Design the arm that carries one front rotor of a mapping quadcopter.
- Datum: the middle of the outer body clamp, x outward along the arm.
- Two clamps, each 7 mm wide with a 20 mm round bore, sit at x 0 and -26. A 3 mm dowel enters each from above.
- The motor's seat has a 20 mm bore from x 124 to a shoulder at x 143, with a 3 mm dowel from above at x 134.
- The motor axis stands at x 168 and pulls up with 40 N at most.
- Two 3 mm supply leads and one 1.6 mm signal lead must run inside, protected.
- The motor should tilt by less than 0.2 degrees under full pull. Low mass counts.
- Damp, dusty air. 80 a year.

Round bores at both ends and leads inside call for a tube. I take drawn 7075-T6, 20 x 1.5 mm, sawn to 176 mm. It starts 33 mm behind the datum, just past the inner clamp, and ends on the seat's shoulder.

The bending moment at the outer clamp is 40 x 168 = 6.7 N m. With a section modulus of 375 mm³ that gives 18 MPa, or about 54 at the edge of the dowel hole, well under what the alloy bears in fatigue. The tube's bending tilts the motor by 0.11 degrees. A 1 mm wall would raise that by 39%.

Three 3.1 mm holes at x -26, 0 and 134 take the dowels that clock the arm, so that the motor axis can't roll. They are drilled in a jig through the top wall only, which leaves the lower wall whole. Anodising protects the surface.

The supply leads bend over the bore's edge at x -33, where vibration could chafe them on a square sawn edge, through to the metal. Both ends therefore have a 0.5 mm radius on the inner edge, which leaves 1 mm of flat face to meet the seat's shoulder. The three holes are deburred inside the bore, and all this is done ahead of anodising.

CAD program (FreeCAD, mm):

```python
"""Front arm."""

import FreeCAD as App
import Part
from FreeCAD import Vector

DOWEL = 3
FRONT_ARM = ((110, -128), -30, 168)
ARM_D, ARM_WALL, ARM_TAIL, ARM_SHORT = 20, 1.5, 33, 25
ARM_EDGE = 0.5  # radius on the bore's end edges, for the leads
CLAMP_PITCH = 26
SEAT_DOWEL_X = -34


def arm_dowels(arm):
    return [-CLAMP_PITCH, 0, arm[2] + SEAT_DOWEL_X]


arm = FRONT_ARM

length = ARM_TAIL + arm[2] - ARM_SHORT
bore_r = ARM_D / 2 - ARM_WALL
start = Vector(0, 0, -ARM_TAIL)
tube = Part.makeCylinder(ARM_D / 2, length, start).cut(
    Part.makeCylinder(bore_r, length, start)
)
bore_edges = [
    e
    for e in tube.Edges
    if isinstance(e.Curve, Part.Circle) and abs(e.Curve.Radius - bore_r) < 1e-6
]
tube = tube.makeFillet(ARM_EDGE, bore_edges)
# Lay the tube along x
tube = tube.rotated(Vector(0, 0, 0), Vector(0, 1, 0), 90)

# Dowel holes, deburred inside the bore before anodising
holes = [
    Part.makeCylinder(DOWEL / 2 + 0.05, ARM_D, Vector(x, 0, 0))
    for x in arm_dowels(arm)
]
tube = tube.cut(holes)

result = tube
Part.show(result)
```
